- Front end of an alternator's frame; joins the frame to the housing that bolts to the engine.
- Datum: shaft axis and the ring's front face. Angles from horizontal.
- In front: a housing with a round face 510 mm across and a spigot 435.9 mm in diameter, 4 mm long. It has eight holes for M12 on a 462 mm circle, the first at 22.5°, through a wall 16 mm thick.
- Behind: six lengthwise steel bars at 0, 61, 119, 180, 241 and 299°, between radii of about 212 and 249 mm, and a hexagonal sheet skin about 510 mm over its corners.
- A steel lifting lug, 70 mm wide, stands at the top of the rear face and may pull up with 3.9 kN.
- Torque 530 N m. Outdoor use, painted.
- 1,200 a year.

The ring has to centre the housing, take its eight screws and give the bars and lug something to be welded to. S355 plate welds readily, so I cut the ring from plate with stock on the front face and in the bore. Both are turned after welding, when the frame has finished moving.

The bore is 436 mm, 0.1 mm over the spigot, with a 1 mm chamfer to lead it in. The outside is 510 mm, which matches the housing's face and closes the ends of the hexagon's corners.

Thickness follows from the screws. An M12 × 35 passes a 2.5 mm washer and 16 mm of housing, so 16.5 mm is left for thread, and a 20 mm ring holds all of it. The tapped holes go right through. Torque asks little of them: 530 N m / 0.231 m / 8 = 290 N a screw. The outer edges are broken for the hand.

CAD program (FreeCAD, mm):

```python
"""Front ring."""

import FreeCAD as App
import Part
from FreeCAD import Vector
from math import cos, radians, sin

BRUSHED_EDGE, MACHINED_EDGE = 0.2, 0.5  # the break of cut edges that a hand meets
ADAPTOR_PCD = 462
ADAPTOR_BOLT_COUNT = 8
HEX_Y = 255
RING_T = 20
RING_BORE = 436


def circle_of(pcd, count, start=0):
    angles = [radians(start + 360 * k / count) for k in range(count)]
    return [Vector(pcd / 2 * cos(a), pcd / 2 * sin(a), 0) for a in angles]


ADAPTOR_BOLTS = circle_of(ADAPTOR_PCD, ADAPTOR_BOLT_COUNT, 180 / ADAPTOR_BOLT_COUNT)


def turned(profile):
    """Revolves corners (r, z) about z."""
    points = [Vector(r, 0, z) for r, z in profile]
    face = Part.Face(Part.makePolygon(points + points[:1]))
    return face.revolve(Vector(0, 0, 0), Vector(0, 0, 1), 360)


RING_RIM = [(HEX_Y - MACHINED_EDGE, 0), (HEX_Y, MACHINED_EDGE), (HEX_Y, RING_T - BRUSHED_EDGE), (HEX_Y - BRUSHED_EDGE, RING_T)]

ring = turned([(RING_BORE / 2 + 1, 0), *RING_RIM, (RING_BORE / 2, RING_T), (RING_BORE / 2, 1)])
holes = [Part.makeCylinder(12 / 2, RING_T + 2, p - Vector(0, 0, 1)) for p in ADAPTOR_BOLTS]

result = ring.cut(holes)
Part.show(result)
```
